Design the track wheel of a pool robot; the same piece serves all four corners. Datum: axle axis and the track's middle plane, z outboard, mm.
- Bearing: a fixed plastic bushing, which tapers by 1 degree a side from 26.1 across at its inboard end to 25 at its outboard end, with end stops at z −19.3 and 12.3.
- Track: 42 wide, band's inner face at radius 64.1, pitch 10.42, 40 to a turn. Its lugs are 2.7 high, in two rows half a pitch apart.
- Pinions inside the wheel: module 1.5, 20 degrees, faces from z −21.5 to −13.5. One has 24 teeth at 38.25 from the axle; at the driven corners another has 17 teeth at 43.5.
- Snap-on cover: skirt radius 57.2, bead radius 57.8 at z 15, seat at z 13.
- Loads: 300 N radial; 3.5 N m, 7 N m peak; 25 rpm.
- Runs in sandy pool water without grease.
- 160,000 a year.

Gear teeth, track teeth and a bearing in one piece, wet and ungreased: acetal suits all three, and moulding gives them in one shot.

The pinions' distances call for an internal ring of 75 teeth. Its roots reach a radius of 58 mm, which leaves about 2.9 mm of rim under the track's teeth. Those stand 2.9 mm high in two rows, half a pitch apart. The rows meet at the middle plane, where the mould parts.

A 2.4 mm web closes the ring's outboard side at z −13, and eight thin ribs carry the rim from the hub. The bore runs 31 mm along the bushing with 0.3 mm of play. At 300 N that is 300 ÷ (25 × 31) = 0.4 MPa, low enough for water as the only lubricant.

A small lip inside the rim, at radius 57.4, holds the cover's bead by 0.4 mm and is low enough to strip off the core. Eight holes in the web let the air out from behind the cover.

CAD program (CadQuery, mm):

```python
"""Wheel. Two staggered rows of teeth on a ribbed web, with the ring gear inboard and a bead for the cover outboard."""

import math
import cadquery as cq

DRAFT = 0.6  # least draft, degrees
WHEELBASE = 307.5
WHEEL_TEETH = 40
TRACK_TEETH = 99  # lugs in each row of the track: 40 lie round the two wheels, 59 along the two straight runs
PITCH = 2 * WHEELBASE / (TRACK_TEETH - WHEEL_TEETH)
PITCH_R = WHEEL_TEETH * PITCH / 2 / math.pi
TRACK_Y = 186
TRACK_HALF = 21
BAND = 4.5
RIM_ROOT = 61.2
RIM_TIP = PITCH_R - BAND / 2  # the band bends about its middle, which lies on the pitch circle
COVER_R = 57.2
COVER_SEAT, WEB_Z, HUB_R, HUB_END = 13, -13, 15.5, 12  # from the middle of the track
BUSH_D = 25
PLAY = 0.3
AXLE_RIB_HEIGHT = 5.2
BUSH_FLANGE = 2.5
MODULE = 1.5
RING_TEETH = 75
BACKLASH = 0.3
TUB_Y = 159


def slope(length, degrees=DRAFT):
    return abs(length) * math.tan(math.radians(degrees))


def polar(r, degrees):
    return r * math.cos(math.radians(degrees)), r * math.sin(math.radians(degrees))


def turned(profile):
    """A body of revolution about Z through (r, z) points."""
    return cq.Workplane("XZ").polyline(profile).close().revolve(360, (0, 0, 0), (0, 1, 0))


def around(shape, count, start=0.0):
    """Copies of a shape, evenly spaced about Z."""
    return cq.Workplane("XY").newObject(
        [shape.rotate((0, 0, 0), (0, 0, 1), start + k * 360 / count) for k in range(count)]
    )


def gear(teeth, z0, z1, addendum=1.0, dedendum=1.25, thinner=BACKLASH / 2):
    """Involute teeth of 20 degrees, one of them on +X."""
    pitch_r = MODULE * teeth / 2
    base, root, tip = pitch_r * math.cos(math.radians(20)), pitch_r - dedendum * MODULE, pitch_r + addendum * MODULE
    involute = lambda r: math.tan(math.acos(min(base / r, 1))) - math.acos(min(base / r, 1))
    half = lambda r: math.degrees((math.pi * MODULE / 2 - thinner) / 2 / pitch_r + involute(pitch_r) - involute(r))
    outline = cq.Workplane("XY", origin=(0, 0, z0)).moveTo(*polar(root, -half(root)))
    for k in range(teeth):
        at = k * 360 / teeth
        up, down = ([polar(r, at + way * half(r)) for r in (root, pitch_r, tip)] for way in (-1, 1))
        if k:
            outline = outline.lineTo(*up[0])
        outline = outline.threePointArc(up[1], up[2]).lineTo(*down[2]).threePointArc(down[1], down[0])
    return outline.close().extrude(z1 - z0)


def tooth_section(z):
    less = slope(z)
    return cq.Wire.makePolygon(
        [
            cq.Vector(RIM_ROOT - 1, less - 2.6, z),
            cq.Vector(RIM_TIP - less, less - 1.8, z),
            cq.Vector(RIM_TIP - less, 1.8 - less, z),
            cq.Vector(RIM_ROOT - 1, 2.6 - less, z),
        ],
        close=True,
    )


edge, rim_in, web_top = RIM_ROOT - slope(TRACK_HALF), COVER_R + 0.7, WEB_Z + 2.4
hub = TUB_Y + AXLE_RIB_HEIGHT + BUSH_FLANGE + PLAY - TRACK_Y
tooth = cq.Solid.makeLoft([tooth_section(0), tooth_section(TRACK_HALF)], True)

wheel = turned([
    (0, hub), (HUB_R - 0.1, hub), (HUB_R, WEB_Z), (HUB_R + 5, WEB_Z), (HUB_R + 5, -TRACK_HALF), (edge, -TRACK_HALF), (RIM_ROOT, 0),
    (edge, TRACK_HALF), (rim_in + 0.8, TRACK_HALF), (rim_in, TRACK_HALF - 1.5),
    (rim_in - 0.5, COVER_SEAT + 3.5), (rim_in - 0.5, COVER_SEAT + 3.1), (rim_in, COVER_SEAT + 2.5),
    (rim_in - 0.5, web_top), (HUB_R + 1, web_top), (HUB_R, web_top + 1), (HUB_R - 0.3, HUB_END), (0, HUB_END),
])

ring = gear(RING_TEETH, -TRACK_HALF, WEB_Z, addendum=1.2, dedendum=0.8, thinner=-BACKLASH / 2)
hub_core = cq.Workplane("XY", origin=(0, 0, -TRACK_HALF)).circle(HUB_R + 2).extrude(WEB_Z + TRACK_HALF)
wheel = wheel.cut(ring.cut(hub_core))

wheel = wheel.union(around(tooth, WHEEL_TEETH, 180 / WHEEL_TEETH))
wheel = wheel.union(around(tooth.rotate((0, 0, 0), (1, 0, 0), 180), WHEEL_TEETH))

rib_root = 0.7 + slope(COVER_SEAT - web_top)
rib = (
    cq.Workplane("XZ")
    .polyline([(HUB_R - 1, web_top), (rim_in + 1, web_top), (rim_in + 1, COVER_SEAT), (rim_in - 6, COVER_SEAT), (rim_in - 16, 4), (HUB_R - 1, 4)])
    .close()
    .extrude(2, both=True)
    .intersect(
        cq.Workplane("YZ")
        .polyline([(-rib_root, web_top), (rib_root, web_top), (0.7, COVER_SEAT), (-0.7, COVER_SEAT)])
        .close()
        .extrude(RIM_TIP)
    )
)
wheel = wheel.union(around(rib.solids().val(), 8))

wheel = wheel.cut(turned([
    (0, hub), (BUSH_D / 2 + 1, hub), (BUSH_D / 2 + PLAY / 2 + slope(HUB_END - hub, 1), hub + 0.5), (BUSH_D / 2 + PLAY / 2, HUB_END),
    (0, HUB_END),
]))

# let the air out from behind the cover
vents = (
    cq.Workplane("XY", origin=(0, 0, WEB_Z))
    .polarArray(COVER_R - 8, 22.5, 360, 8)
    .circle(9 / 2)
    .extrude(web_top - WEB_Z)
)
wheel = wheel.cut(vents)

result = wheel
```
